Two parallel plates of a robot's wheel module must be held apart, with the wheels between them.

- The plates' facing sides are 49 mm apart. Both plates are 4 mm thick.
- An M4 x 12 screw comes through each plate, on the post's axis.
- The outer plate carries the wheels' outer axle ends. With the whole robot on one wheel, count on 105 N across the outer end of a single post.
- A tyre turns past one post with its edge 10 mm from the post's axis.
- Dry indoor use; partly visible between the wheels.
- 480 a year.

Each screw leaves 12 - 4 = 8 mm to enter the post, so both ends are tapped M4, 9 deep, with 2 mm of drilled hole beyond.

If the post has to act as a cantilever, 105 N x 49 mm = 5.1 N m at its foot. In a 12 mm bar with an M4 hole that is about 30 MPa, little for 6061-T6. The diameter matters more for the joint: the end face may not tip open. The chamfered end is 11 mm across and bears on the plate round a 4.5 mm screw hole, a ring of 79 mm2 with a section modulus of 127 mm3. Bending would lift its edge with 5.1 N m / 127 mm3 = 40 MPa, so the screw must clamp with 40 x 79 = 3200 N. An M4 tightened to 3 N m gives about 3 / (0.2 x 0.004) = 3750 N, so these screws need that torque. At 12 mm the post also keeps 4 mm from the tyre.

A plain round needs no turning along its length. Bright bar is sawn, both ends are faced to 49 mm, because this length sets the plates parallel, and chamfered by 0.5. Then it is tapped and anodised.

The part in build123d (millimetres):

```python
"""Long post."""

from build123d import *

PLATE = 4
INNER_OUT = 104
OUTER_OUT = 157
INNER_FACE = INNER_OUT + PLATE
LONG_POST_D = 12
POST_TAP = 9


def section(points, plane=Plane.XZ):
    """A polygon; on Plane.XZ the half section (radius, z) of a turned piece."""
    with BuildSketch(plane) as sketch:
        Polygon(*points, align=None)
    return sketch.sketch


def ring_section(bore, outside, length, edge=0.3):
    a, b = bore / 2, outside / 2
    return [(a + edge, 0), (b - edge, 0), (b, edge), (b, length - edge), (b - edge, length), (a + edge, length), (a, length - edge), (a, edge)]


def turned(points):
    with BuildPart() as part:
        revolve(section(points), Axis.Z)
    return part.part


TAP_DRILL, TAP_SPARE = {3: 2.5, 4: 3.3, 5: 4.2}, 2
LONG_POST_L = OUTER_OUT - INNER_FACE
LONG_POST = ring_section(0, LONG_POST_D, LONG_POST_L, 0.5)[1:5]
outside = LONG_POST
d = 4
deep = POST_TAP

low, high, core = outside[0][1], outside[-1][1], TAP_DRILL[d] / 2
hole = [(d / 2, 0), (d / 2, deep), (core, deep), (core, deep + TAP_SPARE), (0, deep + TAP_SPARE + 0.6 * core)]

result = turned([(r, low + z) for r, z in hole[::-1]] + outside + [(r, high - z) for r, z in hole])
```
